- Two fingers twist this grip to fine-set a height gauge. Pulled out 3 mm it engages the fine feed; pushed in, it releases it.
- Datum: the outer end of a fixed brass post, on which the grip turns and slides. Pushed in, the grip stops there.
- Post: 12.0 mm across, 14 mm long, standing on the handwheel's face.
- Shaft: comes out of the post with a 2.97 mm shoulder at the datum, then a knurled end, 2.58 mm across and 6 mm long. It must turn and slide with the grip.
- Detent: a 2 mm ball in the post, 4 mm below the datum, sprung outward to 6.4 mm from the axis in the grip's grooves, and to 7.5 mm while the grip is off. It has to hold the grip in both positions, at any angle.
- Torque: 21.5 N at the slider x 5 mm / 5.8 = 18.5 N mm, with at most 5 N at the fingers.
- Oily hands, 10 to 30 °C.
- Yearly need: 3,000.

The grip is a cap over the post. Walls of about 2 mm round a 12.2 mm bore make it 16 mm across at the top, where the fingers need 18.5 / 8 = 2.3 N. The skirt is 13.5 mm long and ends 0.5 mm above the wheel, so the floor of the cap is what stops it.

Acetal slides on brass without grease and withstands oil. It is also springy, which the detent grooves need. These are two rings, 12.8 mm across and 3 mm apart, one for each position. They run all the way round because the grip turns while the ball sits in them, and their 45° flanks let a push or pull lift the ball out. In moulding, the grip stretches about 4% as it is stripped off the core that forms them.

A 0.6 mm chamfer opens the mouth to a radius of 6.8 mm. The free ball stands out to 7.5 mm, so the chamfer alone would knock it out of its hole. At assembly a thin blade holds the ball down to less than 6.8 mm until the chamfer catches it and pushes it the rest of the way in.

The shaft presses into a 2.5 mm bore, 6 mm long. The end is cored out round it, so no thick lump of plastic shrinks and distorts the bore.

CAD program (OpenSCAD, mm):

```openscad
// Grip.

$fn = 96;
eps = 0.01;

DRAFT = 1;
PULL = 3;
GUIDE_D = 12;
GUIDE_L = [8, 14];
GRIP_D = 16;
GRIP_SKIRT = 13.5;
GRIP_END = 6;
GRIP_GROOVE = 12.8;
DETENT_Z = 18;
FINE_SEAT = 2.5;
ROUND = 1;
CHAMFER = 0.6;
BORE_DRAFT = 0.5;

bore = GUIDE_D / 2 + 0.1;
ball = DETENT_Z - GUIDE_L[0] - GUIDE_L[1];

// Radius of a drafted round post, d across at its free end, h away from that end.
function grown(d, h, draft = DRAFT) = d / 2 + h * tan(draft);

// Drafted body with its top edge rounded.
module body() {
    steps = 24;
    x = grown(GRIP_D, ROUND) - ROUND / cos(DRAFT);
    rotate_extrude()
        polygon(concat(
            [[0, -GRIP_SKIRT], [grown(GRIP_D, GRIP_END + GRIP_SKIRT), -GRIP_SKIRT]],
            [for (i = [0:steps])
                let (a = DRAFT + (90 - DRAFT) * i / steps)
                [x + ROUND * cos(a), GRIP_END - ROUND + ROUND * sin(a)]],
            [[0, GRIP_END]]
        ));
}

// Drafted bore with a chamfered mouth.
module guide_bore() {
    mouth = grown(2 * bore, GRIP_SKIRT, BORE_DRAFT);
    rotate_extrude()
        polygon([
            [0, -GRIP_SKIRT - eps],
            [mouth + CHAMFER, -GRIP_SKIRT - eps],
            [mouth + CHAMFER, -GRIP_SKIRT],
            [mouth - CHAMFER * sin(BORE_DRAFT), -GRIP_SKIRT + CHAMFER * cos(BORE_DRAFT)],
            [bore, 0],
            [0, 0]
        ]);
}

module groove(z) {
    rotate_extrude()
        polygon([
            [bore, z - 0.72],
            [GRIP_GROOVE / 2, z - 0.42],
            [GRIP_GROOVE / 2, z + 0.42],
            [bore, z + 0.72]
        ]);
}

// Ring-shaped recess in the end face.
module end_recess() {
    rotate_extrude()
        polygon([
            [3.4, 2],
            [5.8, 2],
            [6, GRIP_END],
            [6, GRIP_END + eps],
            [3.2, GRIP_END + eps],
            [3.2, GRIP_END]
        ]);
}

difference() {
    body();
    guide_bore();
    // their 45 degree flanks keep the grip in coarse and in fine feed
    for (z = [ball, ball - PULL])
        groove(z);
    end_recess();
    translate([0, 0, -1])
        cylinder(d = FINE_SEAT, h = GRIP_END + 2);
}
```
